Our palletizing robot stands on a square welded column. Each side is a mild-steel wall, 19 mm thick and 577 mm wide, between a floor plate and a top plate that are 645.6 mm apart. The stretched arm puts 6.4 kN m on the column's top, and the direction changes with every swing. I want one upright stiffener on the outside of each wall. The top plate overhangs the wall by 32 mm, and the stiffener may not stand out beyond it. The column is painted and stays indoors. We need 1,600 a year.

The rib has to stiffen a flat wall without passing the top plate's edge. A plain bar does that. It runs the full 645.6 mm between the plates and stands 16 mm out, half of the overhang.

Along its line the metal grows from 19 to 35 mm, which makes that strip about six times as stiff in bending: (35/19)³. It weighs 1.5 kg.

I use mild steel S235, which welds to the wall without preheating, laser-cut from 19.05 mm plate. The long edges are straight and there are no holes, so a fillet weld can run down either side.

The model, in CadQuery:

```python
"""Column rib."""

import cadquery as cq

PEDESTAL_H = 700
FLOOR_T = 25.4
TOP_T = 29
WALL_T = 19.05
WALL_H = PEDESTAL_H - TOP_T - FLOOR_T

result = cq.Workplane("XY").box(16, WALL_H, WALL_T, centered=False)
```
